Guard over the sheaves at the top of a lift mast.

- Datum: the sheaves' pin.
- Two upright cheeks carry the pin. Each is 10 mm thick, and their inner faces are 118 mm apart. Their top edges are 73 mm above the pin and their front edges 73 mm ahead of it; the tops can be tapped.
- Two chains and four hoses and cables run over the sheaves, down the front and down the back. The chains' outer side is at a radius of 68 mm, their inner side at 52 mm. The sheaves' flanges reach out to 63 mm, and the rims of the hose pulleys between them to 70 mm. If one goes slack, it must not climb off its sheave.
- A plate on the fork carrier passes 98 mm ahead of the pin.
- Behind, a crossbar comes down to within 60 mm of the pin, from 46 mm above it upward.
- Fitters take the guard off to inspect the chains. 150 a year.

The cheeks already close both sides, so the guard covers top and front. That is one strip of sheet with one fold.

It rests on the cheeks' edges and so stands 73 mm from the pin both ways. This leaves 5 mm over the chains and 3 mm over the pulleys' rims: they run free, but at the top and the front a slack link can't lift over the sheave's flange, for which it would have to rise 11 mm. In the fold's corner there is about 34 mm of room, and a link can rise past the flange; there the chain is kept on its sheave only by the top and the front, which still hold it between the flanges.

Behind the sheaves the need is missed. The top ends 54 mm behind the pin, but the chains run down at 52 to 68 mm, so nothing there stops a slack link from rising 11 mm and climbing off. The guard can't reach round, as the crossbar is in the way. The cheeks must change: they reach 100 mm behind the pin, and need an M8 bolt through both, level with the pin and 77 mm behind it. Its shank then stands 73 mm from the pin, like the front, and well below the crossbar.

I take 3 mm DC01 with an inside radius of 4 mm. It brings the front out to 76 mm, still 22 mm behind the passing carrier. The front leg hangs down to 117 mm below the pin, past the point where chains and hoses leave the sheaves. The top ends 54 mm behind the pin, 6 mm short of the crossbar.

At 142 mm wide it laps each cheek by 2 mm. Four 5.5 mm holes take M5 screws into the cheeks' top edges, where a fitter reaches them from above.

The part in build123d (millimetres):

```python
"""Head cover, in the truck's sizes: X points forward and Z up. The sheaves' pin lies along Y at x = -210, z = 2307."""

import math
from build123d import *

LEFT, RIGHT = 1, -1
SIDES = (LEFT, RIGHT)
UP = (0, 0, 1)
CLEAR = {3: 3.4, 4: 4.5, 5: 5.5, 6: 6.6, 8: 9, 10: 11, 12: 13.5, 16: 17.5}
SHEET_T = 3
SHEET_R = 4
RAIL_DEPTH = 150
MAST_X = -195
MAST_REAR = MAST_X - RAIL_DEPTH / 2
RAM_X = -210
SHEAVE_W = 28
SHEAVE_PLAY = 0.4
PULLEY_WALL = 2
TWIN_GROOVES = (11, 11)
FEED_GROOVES = (18, 8)
GUARD_R = 73
TWIN_W, FEED_W = (sum(grooves) + 3 * PULLEY_WALL for grooves in (TWIN_GROOVES, FEED_GROOVES))
HEAD_GAP = (2 * SHEAVE_W + TWIN_W + FEED_W + 5 * SHEAVE_PLAY) / 2
HEAD_Z = 2160
HEAD_CROWN = 2380
HEAD_T = 10
HEAD_FRONT = RAM_X + GUARD_R
HEAD_COVER_SCREWS = [(x, s * (HEAD_GAP + HEAD_T / 2)) for x in (-240, -170) for s in SIDES]


def along(point, way, x=None):
    """A place at point whose z looks along way."""
    return Location(Plane(origin=tuple(point), z_dir=tuple(way), x_dir=x))


def contour(*corners, mode=Mode.ADD):
    """A closed outline in the sketch at hand; a corner's third number rounds it."""
    runs = []
    for k, corner in enumerate(corners):
        here, before, after = (Vector(c[0], c[1]) for c in (corner, corners[k - 1], corners[(k + 1) % len(corners)]))
        if len(corner) < 3:
            runs.append([here])
            continue
        a, b, r = (before - here).normalized(), (after - here).normalized(), corner[2]
        half = math.radians(a.get_angle(b)) / 2
        runs.append([here + a * (r / math.tan(half)), here + (a + b).normalized() * (r / math.sin(half) - r), here + b * (r / math.tan(half))])
    edges = []
    for run, following in zip(runs, runs[1:] + runs[:1]):
        if len(run) == 3:
            edges.append(Edge.make_three_point_arc(*run))
        if (following[0] - run[-1]).length > 1e-6:
            edges.append(Edge.make_line(run[-1], following[0]))
    add(Face(Wire(edges)), mode=mode)


def bent(line, t, r):
    """The section of a folded sheet: thickness t on the right of line, inside radius r."""
    line = [Vector(*p) for p in line]
    ways = [(b - a).normalized() for a, b in zip(line, line[1:])]
    right = [Vector(w.Y, -w.X) for w in ways]
    near, far = [(line[0].X, line[0].Y)], [tuple(line[0] + right[0] * t)[:2]]
    for k in range(1, len(ways)):
        turns_left = ways[k - 1].cross(ways[k]).Z > 0
        out = line[k] + (right[k - 1] + right[k]) * (t / (1 + right[k - 1].dot(right[k])))
        near.append((line[k].X, line[k].Y, r if turns_left else r + t))
        far.append((out.X, out.Y, r + t if turns_left else r))
    contour(*near, (line[-1].X, line[-1].Y), tuple(line[-1] + right[-1] * t)[:2], *far[::-1])


def drill(d, depth, points, face):
    """Holes at points of a face that looks along face."""
    with Locations(*[along(p, face) for p in points]):
        Hole(d / 2, depth)


with BuildPart() as p:
    with BuildSketch(Plane.XZ):
        bent([(HEAD_FRONT, HEAD_Z + 30), (HEAD_FRONT, HEAD_CROWN), (MAST_REAR + 6, HEAD_CROWN)], SHEET_T, SHEET_R)
    extrude(amount=HEAD_GAP + HEAD_T + 2, both=True)
    drill(CLEAR[5], SHEET_T, [(*h, HEAD_CROWN + SHEET_T) for h in HEAD_COVER_SCREWS], UP)

result = p.part
```
